A white cover for the flank of a cleaning robot, on the left as seen from in front. It frames the dark steel wall at front, top and bottom. Coordinates: rearward, and up the side, mm.

- Wall behind: edges rolled to radius 126.5 about a front line through (−414,470), leaning 6.5° rearward, and a top line through (−290,1068), rising 8°. Keep 9 mm clear.
- The seam with the face lies 46 mm outside those lines.
- Wall stays bare inside (−366,1066), (−452,311), (405,330).
- Next cover starts at 41.5 rearward, on top.
- Light bar 480 by 22: front line, run 242, turned 35°.
- Sensor pairs, 22 across, 26 apart: (−205,278), (102,278).
- Screw cups of 14: (−350,297) (−150,300) (40,303) (142,306) (378,309); front 198/19°; top 312/24°. Cups of 25 by 14: front −22/46°, 482/48°; top 55/42°.
- Knocks, cleaning agents; 300 yearly.

At about a metre long, this cover would need an injection mould far too dear for 300 a year. I vacuum form it from 4 mm ABS, which takes knocks and cleaning agents and is white right through, so scratches hardly show.

The outside radius follows from the wall: 126.5 + 9.5 + 4 = 140 mm. Such a wide curve also limits how far the sheet thins: at the edges 132 mm of it stretch to an arc of 173 mm, which leaves about 3 of the 4 mm. At the seam the skin still leans by asin(46/140) = 19°, so it lifts off the tool freely.

The forming gives a closed dish. A router then cuts away its middle and rear, which leaves a C-shaped frame, and opens the windows for the light bar and the long cups. The bar's window is 0.15 mm clear of it all round. The round holes for cups and sensors are drilled. Ten screws hold the thin frame to the wall along all three limbs.

The part in CadQuery (millimetres):

```python
"""Side shell left. Drawn as the right-hand shell, with x rearward, and mirrored at the end: in the finished part x runs forward, y up and z outward from the seam."""

import cadquery as cq

SKIN = 4  # formed covers
TOP_SLOPE = 8
SHELL_R, SHELL_SINK = 140, 46  # the shell's rounded edge, about a line that lies so far inside the seam
SHELL_TOP = SHELL_R - SHELL_SINK
FRONT_EDGE = cq.Location((-414, 470, -SHELL_SINK), (0, 0, 1), -6.5)  # y runs up the front edge
TOP_EDGE = cq.Location((-290, 1068, -SHELL_SINK), (0, 0, 1), TOP_SLOPE - 90)  # y runs back along the top edge
BOTTOM_EDGE = cq.Location((0, 295, -SHELL_SINK), (0, 0, 1), 90)  # y runs forward along the bottom edge
CAP_START, CAP_END = 40, 490
SHELL_TRIM = [(CAP_START, 1300), (CAP_START, 1142), (-366, 1066, 85), (-452, 311, 95), (405, 330), (405, 262, 30), (335, 200, 20), (262, 200), (258, 219, 8), (-250, 207, 40), (-385, 140)]
LIGHT_LENGTH = 480
LIGHT_WIDTH = 22


def on_shell(edge, run, angle, turn=0):
    tilt = cq.Location((0, run, 0), (0, 1, 0), -angle)
    return edge * tilt * cq.Location((0, 0, SHELL_R), (0, 0, 1), turn)


SIDE_SONARS = [on_shell(BOTTOM_EDGE, run, 7, 90) for run in (205, -102)]
SONAR_PITCH = 26
SONAR_D = 22
LIGHT = on_shell(FRONT_EDGE, 242, 35, 90)
OVAL_SCREWS = [on_shell(FRONT_EDGE, -22, 46), on_shell(FRONT_EDGE, 482, 48), on_shell(TOP_EDGE, 55, 42)]
SHELL_SCREWS = [
    on_shell(FRONT_EDGE, 198, 19),
    on_shell(TOP_EDGE, 312, 24),
    *(cq.Location((x, 297 + k * 3, SHELL_TOP)) for k, x in enumerate((-350, -150, 40, 142, 378))),
]
WELL_D = 14
OVAL_WELL = 25
CUT_DEPTH, CUT_ABOVE = 8, 3  # openings reach so far below and above the shell's surface


def prism(corners, z0, z1):
    """A polygon, extruded from z0 to z1; a corner's third number is its radius."""
    body = (
        cq.Workplane("XY", origin=(0, 0, z0))
        .polyline([corner[:2] for corner in corners])
        .close()
        .extrude(z1 - z0)
    )
    for x, y, *radius in corners:
        if radius:
            body = body.edges(cq.selectors.NearestToPointSelector((x, y, (z0 + z1) / 2))).fillet(radius[0])
    return body


def crossing(first, second):
    """Where the y axes of two frames meet."""
    a, b = cq.Plane(first), cq.Plane(second)
    run = (b.origin - a.origin).dot(b.xDir) / a.yDir.dot(b.xDir)
    point = a.origin + a.yDir * run
    return point.x, point.y


def shell_body(wall=0):
    """What lies behind a side shell: the side's outline, rounded over toward the seam."""
    radius = SHELL_R - wall
    front, top, bottom = (edge * cq.Location((-radius, 0, 0)) for edge in (FRONT_EDGE, TOP_EDGE, BOTTOM_EDGE))
    rear = cq.Location((CAP_END + 30 + radius, 0, 0))
    corners = [
        (*crossing(front, bottom), radius + 58),
        (*crossing(bottom, rear), radius + 10),
        (*crossing(top, rear), radius + 10),
        (*crossing(top, front), radius + 40),
    ]
    return prism(corners, -SHELL_SINK - 10, SHELL_TOP - wall).faces(">Z").edges().fillet(radius)


def opening(place):
    """A workplane at the bottom of an opening in the shell."""
    return cq.Workplane(cq.Plane(place)).workplane(offset=-CUT_DEPTH)


def make_side_shell():
    height = CUT_DEPTH + CUT_ABOVE
    trim = prism([*SHELL_TRIM, (-700, 140), (-700, 1300)], 0, 120)
    shell = shell_body().cut(shell_body(SKIN)).intersect(trim)
    shell = shell.cut(opening(LIGHT).slot2D(LIGHT_LENGTH + 0.3, LIGHT_WIDTH + 0.3).extrude(height))
    for screw in SHELL_SCREWS:
        shell = shell.cut(opening(screw).circle(WELL_D / 2).extrude(height))
    for screw in OVAL_SCREWS:
        shell = shell.cut(opening(screw).slot2D(OVAL_WELL, WELL_D).extrude(height))
    for sonar in SIDE_SONARS:
        shell = shell.cut(opening(sonar).rarray(SONAR_PITCH, 1, 2, 1).circle((SONAR_D + 0.1) / 2).extrude(height))
    return shell


result = make_side_shell().mirror("YZ")
```
